A walking toy's leg swings on a pin fixed in a plastic crank. The pin is put in at the factory and never comes out; the leg is fitted and removed by pupils.

Measure from the inner face of the crank's boss:

- crank: boss 5.8 mm thick, bore 2.75 mm;
- leg: 5.6 mm thick, bore 3.0 mm, turning at up to 90 rpm without grease and needing a little side play;
- outside the leg, a soft push-on collar 3 mm long that grips 2 mm rod. A child pushes it on, and it must not pinch the leg;
- behind the boss, 1.4 mm is free before the motor clamp.

If the robot is lifted by its foot, 243 N mm of bending reaches the pin, and the leg pulls outward on it. The kit needs 100,000 of these a year, indoors, with no rust on children's fingers.

Three diameters in one small pin, 100,000 times a year, suit cold heading: the first blow extrudes the thin end and the second upsets the head. The steel is C45, nickel plated.

The journal is 2.8 mm, knurled over the part that sits in the crank. At 243 N mm it sees 113 MPa, which is low for this steel. The head, 4.2 mm across, bears on the inner face of the boss, so pulling at the leg can't draw the pin out. It is 0.8 mm high and leaves 0.6 mm to the clamp.

The journal is 12 mm long: 5.8 for the crank, 5.6 for the leg and 0.6 of play. There it steps down to 2 mm, and the step stops the collar. However hard a child pushes, the leg stays free. The thin end is 9.3 mm long, more than the collar covers, and has a 0.3 mm chamfer to start it.

The part in OpenSCAD (millimetres):

```openscad
// Crank pin. The factory presses it through the crank from behind, up to its head; its knurl is drawn plain.

$fn = 96;

rod_d = 2;
rod_chamfer = 0.3;
side_play = 0.3;
pin_boss_l = 5.8;
journal_d = 2.8;
pin_head_d = 4.2;
pin_head_h = 0.8;
pin_tail_l = 9.3;
leg_t = 5.6;
journal_l = pin_boss_l + leg_t + 2 * side_play;  // from the pin's head to the shoulder that stops its collar

// Half of the crank pin's section, from its head's end to its tip; the head bears on z = 0.
module pin_profile(head_d, head_h) {
    head = head_d / 2;
    journal = journal_d / 2;
    tail = rod_d / 2;
    tip = journal_l + pin_tail_l;
    polygon([
        [0, -head_h], [head - 0.2, -head_h], [head, 0.2 - head_h], [head, 0],
        [journal, 0], [journal, journal_l],
        [tail + 0.2, journal_l], [tail, journal_l + 0.2],
        [tail, tip - rod_chamfer], [tail - rod_chamfer, tip], [0, tip]
    ]);
}

rotate_extrude()
    pin_profile(pin_head_d, pin_head_h);
```
